- Joins the three rods of a guided air cylinder and carries the tool. Datum: midpoint between the guide rods, y across, z up.
- Guide rods: 16 h6 at y ±39, z 0, tapped M8, 16 mm deep. They must stand square and be clamped rigidly.
- Piston rod: 12 mm at y 0, z 1.5, tapped M6, 15 mm deep. Its own bearing centres it, so the plate must not force it sideways.
- Tool: four M6 screws on 41 x 30 mm, centred at z 2.5, with 9 mm sleeves. Nothing may stand out of the tool face.
- Room: within the housing's outline, y ±55, z -22 to 27. Behind the plate, the gap to the housing closes from 22 to 2 mm: the machine must guard it.
- Loads: 804 N push, 691 N pull; 155 N hung 50 mm ahead; at worst 34 N m of bending at each guide rod.
- Indoors; 4,000 a year.

The guide rod joints decide the plate. To stay shut under 34 N m, each M8 screw needs about 13 kN. Tightened to 15 kN, its head bears on 69 mm² at 217 MPa. 6063-T6 would yield at 170 MPa. 6061-T6 would hold, but mild steel is three times as stiff. The plate is sawn from flat bar, milled from both sides and zinc plated.

Its thickness adds up from the joint: an 8.5 mm counterbore that hides the head, a 3 mm web and a 2.5 mm rod seat make 14 mm. The seats are 16.04 mm, so slight play takes up pitch errors between plate and housing.

The piston rod gets no seat. It butts on the flat rear face, and a 6.6 mm hole gives its M6 screw 0.3 mm of float all round.

The tool threads go right through, with sleeve seats 2.1 mm deep. Tool screws must not stand out behind, where the housing comes within 2 mm. At 108 x 47 mm the plate stays inside the housing's outline.

CAD program (CadQuery, mm):

```python
"""Yoke plate. The tool face lies at x = 0, the rod side at x = PLATE_T.

z = 0 is the middle of the plate, 2.5 mm above the brief's datum.
"""

import cadquery as cq

PISTON_Z = 23.5  # piston axis above the housing's underside
GUIDE_Z = 22
GUIDE_PITCH = 78
CORNER = 1  # chamfer on the four corners of the plate
BREAK = 0.3
HOUSING_H = 49
PLATE_T, PLATE_W, PLATE_H = 14, 108, 47
GUIDE_SEAT_D, GUIDE_SEAT_DEPTH = 16.04, 2.5  # 16 E7: the play takes up the pitch errors of plate and housing
GUIDE_HOLE_D, GUIDE_CBORE_D, GUIDE_CBORE_DEPTH = 9, 14, 8.5
ROD_HOLE_D, ROD_CBORE_D, ROD_CBORE_DEPTH = 6.6, 11, 6.5
TOOL_PITCH_Y = 41
TOOL_PITCH_Z = 30
TOOL_THREAD = 6
TOOL_SEAT_D, TOOL_SEAT_DEPTH = 9, 2.1  # 9 H7 for centring sleeves
PLATE_Z = HOUSING_H / 2
GUIDE_Y = (-GUIDE_PITCH / 2, GUIDE_PITCH / 2)
TOOL_HOLES = [(i * TOOL_PITCH_Y / 2, j * TOOL_PITCH_Z / 2) for i, j in ((-1, -1), (1, -1), (1, 1), (-1, 1))]

tool_face = cq.Workplane(cq.Plane(origin=(0, 0, 0), xDir=(0, -1, 0), normal=(-1, 0, 0)))
rod_face = cq.Workplane("YZ", origin=(PLATE_T, 0, 0))
guides = [(y, GUIDE_Z - PLATE_Z) for y in GUIDE_Y]

plate = cq.Workplane("YZ").rect(PLATE_W, PLATE_H).extrude(PLATE_T).edges("|X").chamfer(CORNER)

# Seats of the guide rods
plate = (
    plate.copyWorkplane(rod_face)
    .pushPoints(guides)
    .circle(GUIDE_SEAT_D / 2)
    .cutBlind(-GUIDE_SEAT_DEPTH)
    .faces(">X")
    .edges("%CIRCLE")
    .chamfer(BREAK)
)

# Sunk screws of the three rods
plate = (
    plate.copyWorkplane(tool_face)
    .pushPoints(guides)
    .cboreHole(GUIDE_HOLE_D, GUIDE_CBORE_D, GUIDE_CBORE_DEPTH)
    .copyWorkplane(tool_face)
    .pushPoints([(0, PISTON_Z - PLATE_Z)])
    .cboreHole(ROD_HOLE_D, ROD_CBORE_D, ROD_CBORE_DEPTH)
)

# Tool threads and their sleeve seats
plate = (
    plate.copyWorkplane(tool_face)
    .pushPoints(TOOL_HOLES)
    .cboreHole(TOOL_THREAD, TOOL_SEAT_D, TOOL_SEAT_DEPTH)
    .faces("<X")
    .edges(cq.selectors.RadiusNthSelector(0))  # the sleeve seats are the smallest circles on this face
    .chamfer(BREAK)
)

result = plate
```
